This part holds the steering post of a tow tractor upright in a 10 mm steel deck with a 100 mm bore and six M8 threads on a 117 mm circle. Taking the deck's top as zero, two opposed tapered bearings, 40 × 80 × 19.75 mm, have their outer end faces at +3 and +102.75 mm; a 60 × 85 × 10 mm lip seal belongs below them at −8 to +2. A 100 mm lid closes the top at +106, with a 79.85 mm spigot 3 mm deep and three M4 screws on a 90 mm circle. The tyres can pull with up to 1 kN at the ground, 332 mm below, while about 1.6 kN pushes upward. On the deck, a gearmotor's flange begins 68 mm behind the axis. A cover below keeps off most of the spray. Output is 100 a year.

The tyres' pull tips the housing with 1 kN × 0.332 m = 332 Nm. The bearings' centres are 80 mm apart, so the lower one takes about 5.3 kN and the upper 4.3 kN.

I turn it from C45 hollow bar, which saves boring out the middle, and blacken it. Both cup seats are 79.97 mm, a 0.03 mm press. The cups rest against the ends of a 72 mm bore, 60.25 mm apart, so shoulders and not the lid's screws carry the thrust. An 85 mm mouth below holds the seal.

A 99.95 mm spigot fills the deck's bore and takes the side load. The flange is 134 mm across and 10 mm thick. That covers the M8 heads and still leaves 1 mm to the gearmotor. The worst screw sees 4 × 332 / (6 × 0.117) = 1.9 kN, plus 0.3 kN from the upward push.

The barrel is 100 mm outside. Its 10 mm wall leaves 3 mm on each side of the lid's M4 threads.

The model, in CadQuery:

```python
"""Steering housing. z runs up from the floor, so the deck's top, the brief's zero, lies at z = 332."""

from math import cos, radians, sin
import cadquery as cq

CUP_PRESS = 0.03
PITCH = {3: 0.5, 4: 0.7, 5: 0.8, 6: 1, 8: 1.25, 10: 1.5}
CLEAR = {3: 3.4, 4: 4.5, 5: 5.5, 6: 6.6, 8: 9, 10: 11}
TAPER_D = 80
TAPER_T = 19.75
CUP_SEAT = TAPER_D - CUP_PRESS
THICK = 10
DECK_Z = 322
LOWER_BEARING_Z = 335
UPPER_BEARING_Z = 415
HOUSING_D = 100
HOUSING_FLANGE = 134
HOUSING_TOP = 438
HOUSING_PCD = 117
LID_PCD = 90
DECK_TOP = DECK_Z + THICK


def polar(radius, angle):
    return radius * cos(radians(angle)), radius * sin(radians(angle))


def circle_of(diameter, count, start=0):
    return [polar(diameter / 2, start + 360 * k / count) for k in range(count)]


def drill(body, diameter, z0, z1, at):
    tool = cq.Workplane("XY", origin=(0, 0, z0)).pushPoints(at).circle(diameter / 2).extrude(z1 - z0)
    return body.cut(tool)


def tap(body, thread, z, depth, at):
    """Blind tapped holes from z, over the depth (negative: downward), with the core hole two pitches deeper."""
    body = drill(body, thread, z, z + depth, at)
    return drill(body, round(thread - PITCH[thread] + 0.01, 1), z, z + depth + 2 * PITCH[thread] * depth / abs(depth), at)


def stepped(start, steps, bore=False, lead=0.5):
    """(radius, z) along a turned face. Each step is (diameter, z where it ends); every outer corner has a lead-in chamfer."""
    sign, points = -1 if bore else 1, []
    for k, (diameter, end) in enumerate(steps):
        for z, neighbour, way in ((steps[k - 1][1] if k else start, k - 1, 1), (end, k + 1, -1)):
            drop = min(lead, sign * (diameter - steps[neighbour][0]) / 2) if 0 <= neighbour < len(steps) else lead
            points += [(diameter / 2 - sign * drop, z), (diameter / 2, z + way * drop)][::way] if drop > 0 else [(diameter / 2, z)]
    points = [(round(r, 4), round(z, 4)) for r, z in points]
    return [p for k, p in enumerate(points) if not k or p != points[k - 1]]


def turned(outside, inside):
    """The body of revolution between two profiles."""
    return cq.Workplane("XZ").polyline(outside + inside[::-1]).close().revolve(360, (0, 0, 0), (0, 1, 0))


LID_SCREWS, LID_THREAD = circle_of(LID_PCD, 3, 90), 13
STEER_HOUSING_FORM = (stepped(DECK_Z, [(HOUSING_D - 0.05, DECK_TOP), (HOUSING_FLANGE, DECK_TOP + THICK), (HOUSING_D, HOUSING_TOP)]),
                      stepped(DECK_Z, [(85, LOWER_BEARING_Z - 1), (CUP_SEAT, LOWER_BEARING_Z + TAPER_T), (72, UPPER_BEARING_Z), (CUP_SEAT, HOUSING_TOP)], True))

housing = turned(*STEER_HOUSING_FORM)
housing = drill(housing, CLEAR[8], DECK_TOP, DECK_TOP + THICK, circle_of(HOUSING_PCD, 6))
housing = tap(housing, 4, HOUSING_TOP, -LID_THREAD, LID_SCREWS)

result = housing
```
